- Datum: a flat shelf (height 0) and the motor's front face (x = 0, forward positive), millimetres.
- The motor lies on the shelf: 20.1 wide, 15.1 high over its flats, 25 long. A round nose, 6.1 across, stands 1.6 out of its front face. A fixed wall 1.1 thick backs its front face up to the shaft's height, 7.55. It must be held down.
- Its 5.2 mm pinion, from x = 4.8 to 8.8, drives a face gear on an upright 1.5 pin at x = 13.2. The pin is fixed only at its foot and ends at 8.4; the gear's hub ends at 5.6. The pin's top needs steadying against about 1 N.
- A circuit board goes above the motor, underside at 17.1, with 1.7 holes at (-17.8, ±6.2) and a 2.2 hole at (4, 0). Plugs are pressed on it with 15 N. Three soldered leads stand 0.7 out of its underside, at (-1.7, 0) and (-1.7, ±2.54).
- A switch at (-12.3, -18.6), its back 5.5 below the shelf, must not rise when thumbed.
- Screw posts, level with the shelf, at (-4.3, ±13.6).
- 200,000 a year, in a toy.

Four things need holding within 40 mm, and one piece on two screws can do it, with a third screw for the board. ABS is stiff enough, and injection moulding gives the odd shape for nothing extra per piece.

The body is a saddle over the motor, 1.1 mm thick, with 0.1 mm of play at the sides and none on top, so it holds the motor down. Its front wall starts at shaft height, where the fixed wall ends, so the two close round the motor's nose together.

A tongue reaches forward over the pinion, 0.55 mm clear of it. A boss hangs from the tongue with a 1.6 mm bore and takes the last 2.6 mm of the pin, which is then held at both ends and keeps the gears in mesh.

On top, two pegs and a screw boss locate the board. Rails 0.9 mm high carry it, so a plug's push goes into the saddle and the leads have room below. On the right an arm runs out from the screw's foot, and a finger under it stops 0.05 mm above the switch.

CAD program (CadQuery, mm):

```python
"""Motor clamp. Holds the motor down, steadies the crown's pin, keeps the switch in its pocket and carries the board.
X runs forward and Z up from the whole toy's origin: the shelf, here the bay's roof, is at z = 23.6, and the motor's front face at x = 51.3."""

import math
import cadquery as cq

DRAFT = 0.75
SCREW_HEAD_D = 3.8
PILOT_D = 1.6
CLEAR_D = 2.3
BOSS_D = 4
FLOOR_Z = 13.5
THIN = 1.1  # inner walls and ribs
BAY_TOP = 22.5
ROOF_Z = BAY_TOP + THIN
SWITCH_X = 39
SWITCH_Y = -18.6
SWITCH_H = 3.5
SWITCH_Z = FLOOR_Z + THIN + SWITCH_H
WELL_X = 93
PLAY = 0.1
MODULE = 0.5
BIG_TEETH = 24
SMALL_TEETH = 9
THIRD_X = WELL_X - MODULE * BIG_TEETH
SECOND_X = THIRD_X - MODULE * (SMALL_TEETH + BIG_TEETH) / 2
CROWN_X = SECOND_X - MODULE * (SMALL_TEETH + BIG_TEETH) / 2
PIN_D = 1.5
CROWN_PIN_L = 12
HUB_D = 3.3
FACE, GAP = 1.8, 0.2  # the gears' width, and the air between their levels
DECK_Z = 18.8
PLATE = 1.2
CRANK_Z = DECK_Z + PLATE + GAP
MAIN_Z = CRANK_Z + FACE + GAP
SECOND_Z = MAIN_Z + FACE + GAP
LID_Z = SECOND_Z + FACE + GAP
LID_T = 1
CROWN_Z = LID_Z + LID_T + GAP
CLAMP_SCREWS = [(47, 13.6), (47, -13.6)]
MOTOR_X = 51.3
MOTOR_D = 20.1
MOTOR_FLATS = 15.1
MOTOR_BOSS_D = 6.1
MOTOR_Z = ROOF_Z + MOTOR_FLATS / 2
CLAMP_REAR, CLAMP_NOSE_Z = 32, 34.3
CLAMP_TOP = ROOF_Z + MOTOR_FLATS + THIN
BOARD_Z, BOARD_T = CLAMP_TOP + 0.9, 0.8  # on rails, which leave room for clipped leads
BOARD_SCREW = (55.3, 0)
BOARD_PEGS = [(33.5, 6.2), (33.5, -6.2)]
PEG_D = 1.5


def boss(place, d, root, tip, draft=DRAFT):
    """A round post or hole from the height root to the height tip, d across at the tip."""
    height = abs(tip - root)
    root_r = d / 2 + height * math.tan(math.radians(draft))
    way = cq.Vector(0, 0, 1 if tip > root else -1)
    return cq.Workplane(obj=cq.Solid.makeCone(root_r, d / 2, height, cq.Vector(*place, root), way))


def bore(places, d, z0, z1):
    return cq.Workplane("XY", origin=(0, 0, z0)).pushPoints(places).circle(d / 2).extrude(z1 - z0)


def lead_in(place, d, z, way, size=0.25):
    """Chamfers the mouth of a hole that runs up (way 1) or down (-1) from the height z."""
    return boss(place, d - 0.2, z - way * 0.1, z + way * (size + 0.1), draft=45)


def block(x0, x1, y0, y1, root, tip):
    """A drafted block from the height root to the height tip, with these sizes at the tip."""
    more = abs(tip - root) * math.tan(math.radians(DRAFT))
    return (
        cq.Workplane("XY", origin=((x0 + x1) / 2, (y0 + y1) / 2, root))
        .rect(x1 - x0 + 2 * more, y1 - y0 + 2 * more)
        .extrude(tip - root, taper=DRAFT)
    )


def saddle(grow, x0, x1, foot=ROOF_Z):
    """The motor's outline with legs down to the bay's roof, so much larger, from x0 to x1."""
    r, flat = MOTOR_D / 2 + grow, MOTOR_FLATS / 2 + grow - PLAY
    shoulder = math.sqrt(r * r - flat * flat)
    half = math.asin(flat / r) / 2
    mid_y, mid_z = r * math.cos(half), MOTOR_Z + r * math.sin(half)
    return (
        cq.Workplane("YZ", origin=(x0, 0, 0))
        .moveTo(r + 0.12, foot)
        .lineTo(r, MOTOR_Z)
        .threePointArc((mid_y, mid_z), (shoulder, MOTOR_Z + flat))
        .lineTo(-shoulder, MOTOR_Z + flat)
        .threePointArc((-mid_y, mid_z), (-r, MOTOR_Z))
        .lineTo(-r - 0.12, foot)
        .close()
        .extrude(x1 - x0)
    )


front, nose_top = MOTOR_X + PLAY + THIN, CLAMP_NOSE_Z + THIN

clamp = saddle(THIN + PLAY, CLAMP_REAR - 1, front + 1).intersect(
    block(CLAMP_REAR, front, -MOTOR_D, MOTOR_D, ROOF_Z, CLAMP_TOP)
)

screw_x, screw_y = CLAMP_SCREWS[0]
lug_d = SCREW_HEAD_D + 1.2
lugs = (
    cq.Workplane("XY", origin=(screw_x, 0, ROOF_Z))
    .slot2D(2 * screw_y + lug_d, lug_d, 90)
    .extrude(PLATE)
)
switch_plate = cq.Workplane("XY", origin=(SWITCH_X - 2.5, SWITCH_Y + 0.7, ROOF_Z)).box(
    screw_x - SWITCH_X + 2.5, -SWITCH_Y - 3, PLATE, centered=False
)
clamp = clamp.union(lugs).union(switch_plate)
clamp = clamp.union(
    block(SWITCH_X - 2, SWITCH_X + 2, SWITCH_Y + 0.8, SWITCH_Y + 1.75, ROOF_Z + 0.1, SWITCH_Z + 0.05)
)

nose = (
    cq.Workplane("XY", origin=((MOTOR_X + CROWN_X) / 2, 0, CLAMP_NOSE_Z))
    .slot2D(CROWN_X - MOTOR_X + 5, 5)
    .extrude(THIN)
)
clamp = (
    clamp.union(nose)
    .union(block(MOTOR_X, CROWN_X - 1, -THIN / 2, THIN / 2, nose_top - 0.1, nose_top + 2))
    .union(boss(BOARD_SCREW, BOSS_D, nose_top - 0.1, BOARD_Z))
    .union(boss((CROWN_X, 0), HUB_D + 0.2, CLAMP_NOSE_Z + 0.1, CROWN_Z + FACE + GAP))
)

pegs = bore(BOARD_PEGS, PEG_D, CLAMP_TOP - 0.5, BOARD_Z + BOARD_T + 0.3).faces(">Z").edges().chamfer(0.3)
clamp = clamp.union(pegs)
for x, y in BOARD_PEGS:
    clamp = clamp.union(block(x, MOTOR_X, y - THIN / 2, y + THIN / 2, CLAMP_TOP - 0.5, BOARD_Z))

for reach, top in ((MOTOR_X + PLAY, CLAMP_TOP), (front + 1, MOTOR_Z + 0.05)):  # the motor's room, and the window for the fixed wall before it
    room = saddle(PLAY, CLAMP_REAR - 1, front + 2, ROOF_Z - 1)
    clamp = clamp.cut(room.intersect(block(0, reach, -MOTOR_D, MOTOR_D, ROOF_Z - 1, top)))

motor_boss = (
    cq.Workplane("YZ", origin=(front - THIN / 2, 0, MOTOR_Z))
    .circle((MOTOR_BOSS_D + PLAY) / 2)
    .extrude((THIN + 1) / 2, both=True)
)
clamp = (
    clamp.cut(motor_boss)
    .cut(bore(CLAMP_SCREWS, CLEAR_D, ROOF_Z, ROOF_Z + PLATE))
    .cut(bore([BOARD_SCREW], PILOT_D, CLAMP_NOSE_Z, BOARD_Z))
    .cut(bore([(CROWN_X, 0)], PIN_D + PLAY, CROWN_Z, DECK_Z + PLATE + CROWN_PIN_L + 0.3))
    .cut(lead_in((CROWN_X, 0), PIN_D + PLAY, CROWN_Z + FACE + GAP, 1))
)

result = clamp
```
